Along each side of a conveyor, a rubber strip seals the gap between a steel board and the belt. This part presses the strip onto the board, so that it doesn't tear at its bolts.
- Rubber strip: 3,240 mm long and 10 mm thick. It covers the board's sloping face up to 75 mm from the board's lower edge and hangs down beyond that edge.
- Four M10 x 30 bolts, each with a 2 mm washer under its head, pass through this part and the rubber into threads in the board, which is 10 mm thick. They sit 480 and 1,440 mm to each side of the middle, 45 mm up from the board's lower edge.
- The rubber must stay free to bend at the board's edge.
- It lies on the side where stones up to 100 mm slide past.
- The rubber wears and is changed on site with a spanner.
- 80 a year.

Held by four bolts alone, a rubber strip over 3 m long would sag between them and tear at its holes. A steel flat spreads the clamping along it. Flat bar of 50 x 8 mm in S235 already has the right section, so the part is only sawn to 3,200 mm and drilled. It ends 20 mm short of the rubber at each end.

The holes are 12 mm for M10 bolts. That play helps to line up four holes over 2,880 mm.

The bar lies from 20 to 70 mm above the board's lower edge, with the bolts along its middle. The lowest 20 mm of rubber on the board stay unclamped, so the strip can bend there.

The thickness suits the bolts: 2 mm of washer, 8 of bar, 10 of rubber and 10 of thread make up their 30 mm. With a bar thicker than 8 mm they would no longer fill the thread.

The model, in OpenSCAD:

```openscad
// Skirt bar.

$fn = 96;

eps = 0.01;

FREE_M10 = 12;
SKIRT_BOLT_XS = [for (k = [0:3]) -1440 + 960 * k];
SKIRT_BOLTS = [for (x = SKIRT_BOLT_XS) [x, 45]];
SKIRT_BAR_OUTLINE = [-1600, 1600, 20, 70];
SKIRT_BAR_T = 8;

module rect(u0, u1, v0, v1) {
    translate([u0, v0])
        square([u1 - u0, v1 - v0]);
}

module discs(diameter, spots = [[0, 0]]) {
    for (spot = spots)
        translate(spot)
            circle(d = diameter);
}

linear_extrude(SKIRT_BAR_T)
    difference() {
        rect(SKIRT_BAR_OUTLINE[0], SKIRT_BAR_OUTLINE[1],
             SKIRT_BAR_OUTLINE[2], SKIRT_BAR_OUTLINE[3]);
        discs(FREE_M10, SKIRT_BOLTS);
    }
```
